Please design the moving part of a screw clamp: it rides on an M3 x 0.5 screw and squeezes a wire up against a fixed copper bar. The screw turns in place with its tip on the bar. At 0.5 Nm the pull is about 1,000 N.

Heights are from the bar's underside. The bar is 1 mm thick and 3.3 mm wide, and the part passes round it. The plastic pocket is 5.4 mm long along the wire, centred on the screw, and 4.96 mm wide. It runs from 4.45 mm below to 7 mm above. Toward the wire's entry, a slot 3.6 mm wide, from 2.7 to 3.8 mm off the screw's axis, is free down to 7.4 mm below; the wire channel in front of it ends 3.8 mm below.

Open, it must admit gauges of 3.5 mm round and 3.6 x 3.1 mm. Shut, it closes to under 0.5 mm. No wire of 0.8 mm or thicker may slip beneath it in any position. Dry cabinet; 600,000 a year.

The 4.96 mm pocket and the 3.5 mm gauge leave about 0.7 mm for each side wall. I fold a closed frame from 0.65 mm steel strip: window 3.55 mm, outside 4.85 mm. The window is 5 mm high, enough for the bar, 3.8 mm of opening and 0.2 mm of play.

One strip thickness holds only 1.3 turns of the M3 thread, so the ends overlap as two leaves, 0.1 mm apart, tapped together. That gives 1.3 mm of thread, and the leaves spring under load and lock the screw.

A tail, 3.4 mm long, hangs from the floor into the free slot. With the clamp shut it leaves only 0.3 mm below it, too little for a 0.8 mm wire. Two shallow grooves in the floor grip the copper.

A thin wire bends the floor at about 2,200 MPa if all stays elastic: the side walls are as thin as the floor and hold its ends only partly, which leaves 820 Nmm in the middle on a section of 0.366 mm³. Soft DC01 folds well but would not hold that, so it is case-hardened afterwards, then zinc-plated. Even then the faces of the floor yield. To carry the 1,000 N once they do, the strip needs a yield strength of about 1,000 MPa, averaged through its thickness. The floor still needs a torque test, on a 0.8 mm wire, for cracks and lasting bend.

The model, in FreeCAD:

```python
"""Yoke. Folded from strip; the two threaded leaves spring under load and lock the screw.
Z out along the wire, Y along the screw, origin on the floor"""

import math

import FreeCAD as App
import Part
from FreeCAD import Vector

THREAD = 3
YOKE_L, YOKE_W, YOKE_H = 5.2, 3.55, 5  # length, and the window
YOKE_T, YOKE_R, LEAF_GAP, LEAF_END = 0.65, 0.35, 0.1, 1.6
YOKE_TOP = YOKE_H + 2 * YOKE_T + LEAF_GAP
TAIL_L, TAIL_W, TAIL_X = 3.4, YOKE_W - 2 * YOKE_R, YOKE_L / 2 + YOKE_R + YOKE_T
SERRATIONS, SERRATION_W, SERRATION_L, SERRATION_DEPTH = (-1.1, 1.1), 0.5, 1.4, 0.2


def profile(points, radius=0):
    """A face on the XY plane; corners without a radius of their own take the one given."""
    corners = [Vector(p[0], p[1], 0) for p in points]
    runs = []
    for i, (x, y, *own) in enumerate(points):
        p = corners[i]
        r = own[0] if own else radius
        if r:
            a = (corners[i - 1] - p).normalize()
            b = (corners[(i + 1) % len(corners)] - p).normalize()
            half = a.getAngle(b) / 2
            reach = r / math.tan(half)
            middle = p + (a + b).normalize() * (r / math.sin(half) - r)
            runs.append([p + a * reach, middle, p + b * reach])
        else:
            runs.append([p])
    edges = []
    for i, run in enumerate(runs):
        edges.append(Part.LineSegment(runs[i - 1][-1], run[0]).toShape())
        if len(run) == 3:
            edges.append(Part.Arc(*run).toShape())
    return Part.Face(Part.Wire(edges))


t, r, big = YOKE_T, YOKE_R, YOKE_R + YOKE_T
inner, outer = YOKE_W / 2, YOKE_W / 2 + t
strip = profile([(-LEAF_END, YOKE_H + t), (outer, YOKE_H + t, big), (outer, -t, big), (-outer, -t, big), (-outer, YOKE_TOP, big),
                 (outer, YOKE_TOP), (outer, YOKE_TOP - t), (-inner, YOKE_TOP - t, r), (-inner, 0, r), (inner, 0, r), (inner, YOKE_H, r),
                 (-LEAF_END, YOKE_H)])
yoke = strip.translated(Vector(0, 0, -YOKE_L / 2)).extrude(Vector(0, 0, YOKE_L))

# the tail keeps a wire from going under the floor
tail = profile([(0, 0), (TAIL_X, 0, big), (TAIL_X, -TAIL_L), (TAIL_X - t, -TAIL_L), (TAIL_X - t, -t, r), (0, -t)])
tail = tail.translated(Vector(0, 0, -TAIL_W / 2)).extrude(Vector(0, 0, TAIL_W))
tail = tail.rotated(Vector(0, 0, 0), Vector(0, 1, 0), -90)
yoke = yoke.fuse(tail).removeSplitter()

cuts = [Part.makeBox(SERRATION_L, 2 * SERRATION_DEPTH, SERRATION_W,
                     Vector(-SERRATION_L / 2, -SERRATION_DEPTH, z - SERRATION_W / 2)) for z in SERRATIONS]
cuts.append(Part.makeCylinder(THREAD / 2, YOKE_TOP - YOKE_H + 1, Vector(0, YOKE_H - 1, 0), Vector(0, 1, 0)))

result = yoke.cut(cuts)
Part.show(result)
```
